A track unit rocks about its drive axle to follow the ground. This piece stays fixed to the hull side and ends the rocking at 10° up and 10° down.

- It lies on the axle's flange, 190 mm across, and shares the flange's eight M12 bolts on a 160 circle, the first at 22.5° from horizontal. The axle's neck, 124 mm across, passes through it.
- The moving unit carries a peg with a polyurethane bush, 46 mm in diameter and 20 wide. At mid-travel it stands 254 mm from the axle's centre, 17.6° below horizontal towards the rear. The bush reaches from 4 mm behind the flange's outer face to 16 mm outward of it. Between the stops it must move freely.
- Load at either stop: 10.7 kN, along the peg's path.
- 40 mm are free outward of the flange, bolt heads included.
- Mud. 80 a year; left and right units both need it.

A flat plate with a curved slot does the whole job: the bush runs in the slot and meets its ends. Being flat, it also turns over for the other side of the vehicle. I laser-cut it from 12 mm 6061-T6, with no machining; the 126 bore and the 13.5 bolt holes need only clearance.

The slot is 50 wide, 2 mm more than the bush on each flank. Its end centres lie at ±9.55°, and the last 2 mm of play bring contact at ±10°.

A 14 mm rim surrounds the slot, down to 13.1 mm where the outline runs straight past the slot's outer curve. At a stop its two sides pull with 5.35 kN each, at most 5,350 / (13.1 x 12) = 34 MPa before bending. Between slot and flange, a 116 mm window saves weight and leaves two legs 28 mm wide. The moment there, 10.7 kN x 97 mm, loads them with about 21 MPa, plus local bending.

The weak point is the bush, pressed at 10,700 / (46 x 12) = 19 MPa. It is a wearing part.

The model, in CadQuery:

```python
"""Stop arm."""

import math
import cadquery as cq

LOBE = (242, -77)  # the stop peg at mid-travel, from the axle's centre: x to the rear, y up
PITCH_RANGE = 10
FLANGE_D = 190
FLANGE_PCD = 160
ARM_T, ARM_BORE, ARM_RIM, ARM_WINDOW = 12, 126, 14, (116, 157)  # the window's diameter and radius from the axis
BUSH = (46, 28, 20)
BUSH_PLAY = 2
PEG_ARM, PEG_ANGLE = math.hypot(*LOBE), math.degrees(math.atan2(LOBE[1], LOBE[0]))


def polar(r, degrees):
    return r * math.cos(math.radians(degrees)), r * math.sin(math.radians(degrees))


def ring(pcd, count, start=0):
    return [polar(pcd / 2, start + 360 * k / count) for k in range(count)]


def tangents(circles):
    """For circles (x, y, r) taken anticlockwise: the angle at which a taut band leaves each."""
    return [math.degrees(math.atan2(b[1] - a[1], b[0] - a[0]) - math.acos((a[2] - b[2]) / math.dist(a[:2], b[:2]))) for a, b in zip(circles, circles[1:] + circles[:1])]


def on(circle, degrees):
    x, y = polar(circle[2], degrees)
    return circle[0] + x, circle[1] + y


def band(circles):
    """The outline of a taut band round the circles."""
    leave = tangents(circles)
    outline = cq.Workplane("XY").moveTo(*on(circles[0], leave[-1]))
    for k, c in enumerate(circles):
        sweep = (leave[k] - leave[k - 1]) % 360
        outline = outline.threePointArc(on(c, leave[k - 1] + sweep / 2), on(c, leave[k]))
        outline = outline.lineTo(*on(circles[(k + 1) % len(circles)], leave[k]))
    return outline.close()


def make_stop_arm():
    """Bolted onto the axle tube's flange. The peg's bush runs in its slot, and meets the ends. z = 0 is the plate's mid-thickness, 6 mm outward of the flange."""
    width, swing = BUSH[0] + 2 * BUSH_PLAY, PITCH_RANGE - math.degrees(BUSH_PLAY / PEG_ARM)
    low, high = PEG_ANGLE - swing, PEG_ANGLE + swing
    path = [polar(PEG_ARM, a) for a in (low, PEG_ANGLE, high)]
    inner, outer = PEG_ARM - width / 2, PEG_ARM + width / 2
    return (
        band([(0, 0, FLANGE_D / 2), *((*p, width / 2 + ARM_RIM) for p in path)])
        # the peg's slot
        .moveTo(*polar(outer, low))
        .threePointArc(polar(outer, PEG_ANGLE), polar(outer, high))
        .threePointArc(on((*path[2], width / 2), high + 90), polar(inner, high))
        .threePointArc(polar(inner, PEG_ANGLE), polar(inner, low))
        .threePointArc(on((*path[0], width / 2), low - 90), polar(outer, low))
        .close()
        # bore, flange bolts and window
        .pushPoints([(0, 0)])
        .circle(ARM_BORE / 2)
        .pushPoints(ring(FLANGE_PCD, 8, 22.5))
        .circle(13.5 / 2)
        .pushPoints([polar(ARM_WINDOW[1], PEG_ANGLE)])
        .circle(ARM_WINDOW[0] / 2)
        .extrude(ARM_T / 2, both=True)
    )


result = make_stop_arm()
```
